- The bottom ring of an eight-sided glass lantern. It ties eight ribs together and carries eight panes.
- Datum: centre of the underside, heights upward.
- Ribs stand at the corners. Each has a level foot at 4 mm height, reaching from 85 to 101 mm radius, with an M4 stud pointing straight down at 91 mm. A nut below pulls with 1250 N.
- Panes stand over the sides, each about 70 mm wide at the foot. Their cushioned feet slope down outward at 39 degrees, and lie 6 mm high at 91 mm from the centre.
- A hand must reach through: 150 mm clear.
- Someone may pull down on it with 70 N.
- It can be touched, so it must be earthed through the ribs.
- White, in damp air. 20,000 a year.

Corner seats, sloping supports and a rim all rise from one ring, which suits a die casting in A380 aluminium, powder coated white. The rib seats stay bare so that metal meets metal and earths the ring.

The ring is 198 mm across flats with a 170 mm opening, and 168 mm remains between opposite corner bosses. Its floor is 2.5 mm thick. An upturned rim, 9 mm high, stiffens it and hides the feet of the panes.

At each corner a 14 mm boss rises to 4 mm, and a flat seat carries on outward from it under the full length of the foot. The stud lies inside the supported length, so tightening does not pry the rib over. The holes are cored at 5 mm and widen upward with draft.

Two short ledges per side, 44 mm apart, carry each pane. Their tops are cut to the slope of the cushioned foot, so the glass rests on faces and not on edges.

The part in CadQuery (millimetres):

```python
"""Frame. Origin: the middle of the underside."""

from math import degrees, radians, tan
import cadquery as cq

SIDES, MITRE = 8, 22.5  # octagons are sized from the centre to a flat
DRAFT = 3
M4_CAST = 5
BASE_FLAT = 152.5
RIB_ANGLE = 39
FRAME_Z, FRAME_FLAT, OPENING_FLAT, FRAME_T, FRAME_H = 8, 99, 85, 2.5, 9
NUT_CIRCLE, BOSS_D, BOSS_H = 91, 14, 4
FRAME_RIM, SEAT_TO, SEAT_WIDTH = 2, 105.8, 10
LEDGE_FLAT, LEDGE_Y, LEDGE_L, LEDGE_W, LEDGE_H = 91, 22, 4.5, 3, 4
PANE_R = 166
PANE_AXIS_FLAT = -38.3
PANE_AXIS_Z = 120
PANE_FOOT = -RIB_ANGLE
CUSHION_WALL = 1


def lean(height):
    return height * tan(radians(DRAFT))


def around(part, start=0):
    """The part, repeated on each of the eight sides."""
    ring = cq.Workplane("XY")
    for i in range(SIDES):
        ring = ring.add(part.rotate((0, 0, 0), (0, 0, 1), start + i * 360 / SIDES))
    return ring


def along_pane(length):
    """The angle about the pane's axis that lies so far above its foot."""
    return PANE_FOOT + degrees(length / PANE_R)


rim_top = FRAME_FLAT + lean(FRAME_H) / 2
rim_foot = (rim_top - FRAME_RIM - lean(FRAME_H - FRAME_T), FRAME_T)

# one side of the octagon, mitred at the corners
half_width = BASE_FLAT * tan(radians(MITRE))
wedge = (
    cq.Workplane("XY")
    .polyline([(0, 0), (BASE_FLAT, -half_width), (BASE_FLAT, half_width)])
    .close()
    .extrude(FRAME_H)
)
side = (
    cq.Workplane("XZ")
    .polyline([
        (OPENING_FLAT, 0), (FRAME_FLAT, 0), (rim_top, FRAME_H), (rim_top - FRAME_RIM / 2, FRAME_H),
        (rim_top - FRAME_RIM, FRAME_H - FRAME_RIM), rim_foot, (OPENING_FLAT + lean(FRAME_T), FRAME_T),
    ])
    .close()
    .extrude(BASE_FLAT / 2, both=True)
    .edges(cq.selectors.NearestToPointSelector((rim_foot[0], 0, rim_foot[1])))
    .fillet(0.8)
    .intersect(wedge)
)

# it carries the boss on under the rib's foot
seat = (
    cq.Workplane("XY", origin=((NUT_CIRCLE + SEAT_TO) / 2, 0, FRAME_T))
    .placeSketch(cq.Sketch().rect(SEAT_TO - NUT_CIRCLE, SEAT_WIDTH).vertices().fillet(3))
    .extrude(BOSS_H - FRAME_T, taper=DRAFT)
)

# they slope like the pane's cushioned foot
ledge_outlines = (
    cq.Sketch()
    .push([(LEDGE_FLAT, -LEDGE_Y), (LEDGE_FLAT, LEDGE_Y)])
    .rect(LEDGE_L, LEDGE_W)
    .reset()
    .vertices()
    .fillet(1)
)
above_slope = (
    cq.Workplane("XY", origin=(PANE_AXIS_FLAT, 0, PANE_AXIS_Z - FRAME_Z))
    .transformed(rotate=(0, -along_pane(-CUSHION_WALL), 0))
    .rect(3 * PANE_R, 3 * PANE_R)
    .extrude(2 * LEDGE_H)
)
ledges = (
    cq.Workplane("XY", origin=(0, 0, FRAME_T))
    .placeSketch(ledge_outlines)
    .extrude(LEDGE_H, taper=DRAFT)
    .cut(above_slope)
)

bosses = (
    cq.Workplane("XY")
    .polarArray(NUT_CIRCLE, MITRE, 360, SIDES)
    .circle(BOSS_D / 2)
    .extrude(BOSS_H, taper=DRAFT)
)
hole = cq.Solid.makeCone(M4_CAST / 2, M4_CAST / 2 + lean(BOSS_H) * 2, BOSS_H)
holes = (
    cq.Workplane("XY")
    .polarArray(NUT_CIRCLE, MITRE, 360, SIDES)
    .eachpoint(lambda loc: hole.moved(loc))
)

frame = (
    around(side)
    .combine()
    .union(bosses)
    .union(around(seat, MITRE))
    .union(around(ledges))
    .cut(holes)
)

result = frame
```
